A withdrawable circuit breaker stands on a truck. When the cabinet's earthing switch closes, it pushes a bar into the truck's side, and that bar must then hold the truck still.

Sizes in mm; x runs outward from the truck's middle, z up from the rails.
- The bar lies level at z 29.5, in a 24.3 x 8.3 slot of the side wall (x 302 to 305) and a 16.3 x 8.3 slot of an inner guide (x 169 to 175).
- It is pushed in by 12, and its end always stays outside the wall.
- It carries an upright 12 pin, at x 260 when out. Pushed in, the pin enters a notched gate plate whose underside is at z 34.
- A spring, 22 outside and 19 inside, returns it. It stands on the guide and is 35 long with the bar out.
- The wall's inner face is the outward stop.
- A forced racking crank puts 4.6 kN on the pin, across the bar.
- Indoors, occasional condensation; 1500 a year.

The 4.6 kN across the bar decides the steel. Pushed in, the pin stands at x 248, between supports at 172 and 303.5, so the bar bends with 4.6 kN x 76 x 55.5 / 131.5 = 148 N m. Beside the 12 hole, 12 of the 24 width remain, with a section modulus of 672 mm³: 220 MPa. S235 would have almost no margin, so I use S355.

The bar is a flat profile, laser-cut from 8 plate, with the pin's hole reamed. It is zinc-plated against condensation.

- The tail is 16 wide. Its diagonal of 17.9 passes through the spring's 19, and the step to 24 at x 210 is the spring's seat.
- The tail ends at x 167, 2 past the guide, so it can't drop out of its slot.
- The outer end stands 15 proud of the wall, and 3 remain after the full push.
- A 5 hole across the bar at x 299.5 takes a stop pin, which then just touches the wall's inner face.

The model, in build123d:

```python
"""Earthing bar. The cabinet's earthing switch can close only by pushing it in, and then it holds the truck against the crank's 4.6 kN. y = 0 is its middle, and z = 0 its underside, which lies 25.5 above the rails."""

from build123d import *

TRAY_HALF = 305
TRAY_T = 3
BAR_PIN = Vector(260, 110)
BAR_PIN_D = 12
BAR_W = 24
BAR_T = 8
BAR_TAIL = 16
BAR_TRAVEL = 12
BAR_GUIDE_X = 175
BAR_SHOULDER_X = 210
BAR_GUIDE_T = 6
BAR_STOP_D = 5
BAR_STOP = (TRAY_HALF - TRAY_T - BAR_STOP_D / 2, BAR_T / 2)
CUT = Mode.SUBTRACT
BACK = (0, 1, 0)
UP = (0, 0, 1)


def outline(*corners):
    """A polygon; a third number is that corner's radius."""
    corners = [(c.X, c.Y) if isinstance(c, Vector) else c for c in corners]
    with BuildSketch() as sketch:
        Polygon(*[c[:2] for c in corners], align=None)
        for u, v, radius in (c for c in corners if any(c[2:])):
            fillet(sketch.vertices().sort_by_distance((u, v, 0))[0], radius)
    return sketch.sketch


def rounds(diameter, *centres):
    with BuildSketch() as sketch:
        with Locations(*(centres or [(0, 0)])):
            Circle(diameter / 2)
    return sketch.sketch


def along_y(sketch, start, end, mode=Mode.ADD):
    """Extrudes a sketch in (x, z)."""
    extrude(Plane.XZ.offset(-start) * sketch, end - start, dir=BACK, mode=mode)


def along_z(sketch, start, end, mode=Mode.ADD):
    """Extrudes a sketch in (x, y)."""
    extrude(Plane.XY.offset(start) * sketch, end - start, dir=UP, mode=mode)


half = BAR_W / 2
side = [(BAR_GUIDE_X - BAR_GUIDE_T - 2, -BAR_TAIL / 2, 1), (BAR_SHOULDER_X, -BAR_TAIL / 2), (BAR_SHOULDER_X, -half), (TRAY_HALF + BAR_TRAVEL + 3, -half, 3)]
with BuildPart() as bar:
    along_z(outline(*side, *[(x, -y, *corner) for x, y, *corner in side[::-1]]), 0, BAR_T)
    along_z(rounds(BAR_PIN_D, (BAR_PIN.X, 0)), 0, BAR_T, CUT)
    along_y(rounds(BAR_STOP_D, BAR_STOP), -half, half, CUT)

result = bar.part
```
